A robot's foot ends in a ball that swivels in a sand shoe. Your part keeps the ball in the shoe when the leg pulls it out of the sand. At worst the shoe is stuck and the leg's servo stalls: 40 N upward.

From the ball's centre:
- The ball is 14 mm across, on a neck that stays 5 mm thick up to 14 mm above the centre. Ball and neck are one piece with a wide foot, so your part can't be threaded on from either end.
- The neck tilts 35° to every side.
- The shoe has a round recess of 28.4 mm, 4.5 mm deep, whose floor is level with the centre. A 5.1 mm wide tongue stands on one side of it.
- Two 2.5 mm holes come up through the shoe, 10.8 mm from the centre, square to the tongue.

Fine, dry sand. 12 a year.

The cap goes on sideways: a 5.5 mm slot from the middle to the rim passes the 5 mm neck, and later the shoe's tongue fills it. The disc is 28 mm across and 4.5 mm thick, flush with its recess.

Inside is the upper part of a 14.4 mm socket. Its throat is a balance between holding and tilting. At 12 mm across, it lets the neck lean the full 35°, with a degree over while the ball is centred and none once weight sets it 0.2 mm lower, and still overlaps the ball by 1 mm everywhere but at the slot. That lip offers about 35 mm² to the ball, so 40 N presses with 1.1 MPa, little for PETG. Above the throat the opening flares, and the ball stands 2.5 mm proud of the top, so that sand runs off instead of lying in a cup.

Two 2.2 mm tapping screws from below cut their own thread in 1.9 mm holes. It is printed on its flat underside, in 0.1 mm layers for the socket and with dense infill for the screws.

The part in CadQuery (millimetres):

```python
"""Pad cap. The upper half of the ankle's socket; its slot passes the neck. The ball stands proud of it, so that sand runs off."""

from math import asin, radians, sin
import cadquery as cq

TAP_PILOT_STIFF = 1.9
BALL_D = 14
NECK_D = 5
BALL_PLAY = 0.2
ANKLE_RANGE = 35
PAD_H = 13.5
ANKLE_Z = 9
CAP_D = 28
CAP_SCREW = 10.8
CAP_SLOT = 5.5

height, socket_r = PAD_H - ANKLE_Z, BALL_D / 2 + BALL_PLAY
throat = socket_r * sin(radians(ANKLE_RANGE + 1) + asin(NECK_D / 2 / socket_r))  # 1 mm of lip holds the ball
cap = (
    cq.Workplane("XY")
    .circle(CAP_D / 2)
    .pushPoints([(0, CAP_SCREW), (0, -CAP_SCREW)])
    .circle(TAP_PILOT_STIFF / 2)
    .extrude(height)
    .cut(cq.Workplane("XY").box(CAP_D, CAP_SLOT, height, centered=(False, True, False)))
    .cut(cq.Workplane("XY").sphere(socket_r))
    .cut(cq.Workplane(obj=cq.Solid.makeCone(throat - 2.7, throat + 0.35, height)))
)

result = cap
```
